Wherever a robot's cables enter or leave one of its hollow arms, a plate closes the opening and carries the gland that grips them.

Requirements, from the opening's centre:
- Four M5 threads at ±39.5 mm both ways, in a flat face at least 104 mm square.
- The opening behind is either a square at least 62 mm wide, in line with the threads and with corners rounded by 8 mm at most, or a round hole of 66 mm.
- The gland has an M50 × 1.5 thread, 12 mm long, and a hexagon of 55 mm across flats. A 6 mm locknut of the same width holds it from behind.
- A 3 mm foam gasket, squeezed to 2 mm by spacer rings on the screws.
- The cables tug and twist at the gland with every stroke of the arm.
- Dust and splashes stay out.
- 240 a year.

The gland's 12 mm thread decides the thickness: with 6 mm for the locknut, at most 6 are left for the plate. I use 3 mm, so the nut sits on full thread with some to spare.

The plate is laser-cut from S235 and powder-coated. It is 100 mm square, with corners of 14 mm, and stays inside that face. In the middle is a 50.5 mm hole, which lets the M50 thread through without play worth mentioning. Four 5.5 mm holes take the screws.

Between the large hole and each screw hole 28 mm of metal remain, enough to pass the cables' tugging on to the arm. The gland's corners reach 32 mm from the centre and the screws stand 56 mm away, so a hex key has room. An open-ended spanner for the gland is some 115 mm wide at its head and would strike the screws, so the gland and its locknut are tightened before the plate goes on the arm.

The locknut measures 63.5 mm over its corners, more than the square opening's 62 mm. Hold it with a corner pointing at a screw hole while the gland is tightened: it is then 61.3 mm wide both ways, and goes in.

The part in CadQuery (millimetres):

```python
"""Inlet cover."""

import cadquery as cq

CLEARANCE = {3: 3.4, 4: 4.5, 5: 5.5, 6: 6.6, 8: 9, 10: 11, 12: 13.5, 16: 17.5, 20: 22}
w, h, r, t, rim, screw, across, up = 100, 100, 14, 3, 18, 5, 2, 2  # carries a gland, wherever the loom enters or leaves an arm
thread = 50
GLAND_PLAY = 0.5

pull = 0.3 * max(r - rim / 2, 0)

result = (
    cq.Workplane("XY")
    .rect(w, h)
    .extrude(t)
    .edges("|Z")
    .fillet(r)
    .faces(">Z")
    .workplane(origin=(0, 0, t))
    .hole(thread + GLAND_PLAY)
    .faces(">Z")
    .workplane(origin=(0, 0, t))
    .rarray(w - rim - 2 * pull, h - rim - 2 * pull, across, up)
    .hole(CLEARANCE[screw])
)
```
